Cooling air should pass between the engine's fins, not round them. A thin metal baffle across the cowl does most of that, but the engine moves up to 12 mm on its rubber mounts and must not strike it. Please close the gap.

Datum: the crankshaft axis, in the baffle's plane. There the crankcase is a circle of radius 46. The finned cylinders reach from 62 to 127 on each side and 35 up and down, and bare barrels 21 high join them to the crankcase. The baffle's opening follows this outline with 13 to 14 to spare at crankcase and fins. Two silencers of 50 diameter pass through it at 100 to each side and 80 below; they are too hot to touch anything flexible.

Expect up to 180 °C, oil mist and about 1 kPa. The cowl slides on from behind. One per aircraft, 60 a year.

A rigid edge would have to stand 12 clear of the engine and would leak all round. So I bridge the gap with a flexible lip of 2 mm silicone sheet, which bears the heat and folds aside when the engine moves.

The inner edge stands 2 from the crankcase and, in the baffle's plane, 2 to 3 from the fins. The cylinders are round and grow taller forward, so at the front of the 2 mm sheet about 1 is left above and below fins and barrels. It does not rub while the engine is still. The free lip is 11 wide, so even when the engine has moved its full 12 it meets only silicone, not the baffle's metal edge. A further 6 laps the baffle, for bonding with high-temperature silicone.

The pressure sets the thickness. Silicone of 60 Shore A has a modulus of about 3.6 MPa, so at 1 kPa the free 11 of a 1 mm sheet would bend back by 0.001 x 11^4 / (8 x 3.6 x 1^3 / 12) = 6 mm and let the air past the fins. At 2 mm it bends by 0.8 mm, and still folds aside for the engine.

The silencers get bare round openings, 76 across and centred on them, cut through the seal's lower edge. That leaves 13 all round a 50 silencer. Openings of 72 x 64 would leave only 7 to each side and 9 above: a full 12 sideways would drive the silencer 5 into the baffle, and a full 12 upward 3 into the seal. The baffle needs the same round openings of 76, and I ask its designer for them. Between each opening and the fins a bridge of silicone 4.5 high is left, with no metal behind it for 42. At 1 kPa its middle bends back by about 0.001 x 42^4 / (32 x 3.6 x 2^3) = 3.4 mm, which leaks little beside the opening itself. The first engine runs are still to show that nothing touches. Air leaks there, and I accept it, since a lip would burn. It is not little: the round openings leave 26 cm² free at each silencer, while a cylinder's fins leave about 14 (9 gaps, 5 wide and 15 deep, above and below). So the first runs must also show that the cylinders stay cool enough.

The outline is flat, so the laser cuts it from sheet in one piece. A moulded profile would need a tool and joints at the corners.

The part in build123d (millimetres):

```python
"""Baffle seal. x runs across the aircraft, y up and z forward; the crankshaft axis is at x = 0, y = 585."""

from build123d import *

THRUST_Z = 585
EXHAUST_Y = 100
SEAL_T, SEAL_LIP, SEAL_LAP = 2, 11, 6  # the baffle's silicone lip gives way as the engine moves on its mounts
SILENCER_HOLE = 76  # 13 all round a silencer, which moves 12
SILENCER_HOLE_Z = THRUST_Z - 80


def middle(thickness):
    return Plane.XY.offset(-thickness / 2)


def patch(x0, x1, y0, y1, radius=0, mode=Mode.ADD):
    with Locations(((x0 + x1) / 2, (y0 + y1) / 2)):
        if radius:
            RectangleRounded(abs(x1 - x0), abs(y1 - y0), radius, mode=mode)
        else:
            Rectangle(abs(x1 - x0), abs(y1 - y0), mode=mode)


def silencer_holes():
    with Locations((-EXHAUST_Y, SILENCER_HOLE_Z), (EXHAUST_Y, SILENCER_HOLE_Z)):
        Circle(SILENCER_HOLE / 2, mode=Mode.SUBTRACT)


def baffle_opening(grow, mode=Mode.SUBTRACT):
    """Round the crankcase and the cylinders, with room for the cowl to slide on."""
    patch(-70, 70, THRUST_Z - 16 - grow, THRUST_Z + 16 + grow, mode=mode)
    for side in (-1, 1):
        patch(side * (60 - grow), side * (130 + grow), THRUST_Z - 37.5 - grow, THRUST_Z + 37.5 + grow, 2 + grow, mode)
    with Locations((0, THRUST_Z)):
        Circle(48 + grow, mode=mode)


with BuildPart() as seal:  # bonded to the baffle's front by high-temperature silicone
    with BuildSketch(middle(SEAL_T)):
        baffle_opening(SEAL_LIP + SEAL_LAP, Mode.ADD)
        baffle_opening(0)
        silencer_holes()
    extrude(amount=SEAL_T)

result = seal.part
```
